One board carries the electronics in a flying toy's body. Datum: x from the body's middle, y forward from its seam.

- Slides forward into grooves: 1.0 mm high, side walls at x ±10.9, covering what lies beyond ±10.1. End stops at y -12.7 and 8.5.
- Slide switch at (-5.2, -9.35): pins 0.6 x 0.4 at x offsets -2, 0 and 2; legs 0.3 x 1.1 at ±4.1.
- Micro-B socket at (5.6, -9.9): tabs 0.25 x 0.6 at offsets (±3.5, -1.24) and (±2.5, 1.46). It takes the push and pull of a plug.
- Infrared emitter at (9.3, 0): legs 0.45 square, y ±1.27.
- Receiver at (-9.3, 0): three such legs at 2.54 pitch along y.
- Two lamp wires, 0.4 mm over the insulation, at (1.5, 3.35) and (2.9, 3.35).
- Parts on both sides; every gram counts.
- 300,000 a year.

I use 0.8 mm FR4. It has 0.2 mm play in the grooves, weighs half as much as the usual 1.6 mm, and takes parts on both sides. It is made in panels and routed out.

The outline is 21.6 x 21.0 mm, 0.1 mm short of the grooves and stops on every side. Its corners are rounded 0.6 mm. The outer 0.7 mm of each side lies in a groove, so every hole stays inboard of that strip.

Holes are sized over the leads' diagonals: 0.8 mm for the sensors' legs (0.64 across corners), 0.9 for the switch's pins and 1.5 for its legs. The socket's outer tabs get slots, 1.3 mm long and 0.6 wide, so that solder can hold them closely at the sides against the plug. Its inner tabs go in 0.85 mm holes. The lamp wires' holes are 0.6 mm.

The part in build123d (millimetres):

```python
"""Main board."""

from build123d import *

SENSOR_X = 9.3
BOARD_T = 0.8
BOARD_HALF = 10.8
BOARD_REAR = -12.6
BOARD_FRONT = 8.4
BOARD_R = 0.6
USB_X = 5.6
USB_Y = -9.9
USB_LEGS, USB_SLOT, USB_HOLE = [(-3.5, -1.24), (3.5, -1.24), (-2.5, 1.46), (2.5, 1.46)], (1.3, 0.6), 0.85
SWITCH_X = -5.2
SWITCH_Y = -9.35
SWITCH_PINS = (-2, 0, 2)
SWITCH_LEGS = (-4.1, 4.1)
PIN_HOLE = 0.9
LEG_HOLE = 1.5
WIRE_Y = 3.35
WIRE_HOLE = 0.6
LAMP_PADS = (1.5, 2.9)
EMITTER_LEGS = (-1.27, 1.27)
RECEIVER_LEGS = (-2.54, 0, 2.54)
SENSOR_HOLE = 0.8


def panel(x0, x1, z0, z1, radius=0):
    with BuildSketch() as sketch:
        with Locations(((x0 + x1) / 2, (z0 + z1) / 2)):
            RectangleRounded(abs(x1 - x0), z1 - z0, radius) if radius else Rectangle(abs(x1 - x0), z1 - z0)
    return sketch.sketch


with BuildPart() as board:
    with BuildSketch():
        add(panel(-BOARD_HALF, BOARD_HALF, BOARD_REAR, BOARD_FRONT, BOARD_R))
    extrude(amount=BOARD_T)
    with Locations(*[(x, WIRE_Y) for x in LAMP_PADS]):
        Hole(WIRE_HOLE / 2)
    with Locations(*[(SENSOR_X, y) for y in EMITTER_LEGS], *[(-SENSOR_X, y) for y in RECEIVER_LEGS]):
        Hole(SENSOR_HOLE / 2)
    with Locations(*[(SWITCH_X + x, SWITCH_Y) for x in SWITCH_PINS]):
        Hole(PIN_HOLE / 2)
    with Locations(*[(SWITCH_X + x, SWITCH_Y) for x in SWITCH_LEGS]):
        Hole(LEG_HOLE / 2)
    with BuildSketch():
        with Locations(*[(USB_X + x, USB_Y + y) for x, y in USB_LEGS[:2]]):
            SlotOverall(*USB_SLOT, rotation=90)
        with Locations(*[(USB_X + x, USB_Y + y) for x, y in USB_LEGS[2:]]):
            Circle(USB_HOLE / 2)
    extrude(amount=BOARD_T, mode=Mode.SUBTRACT)

result = board.part
```
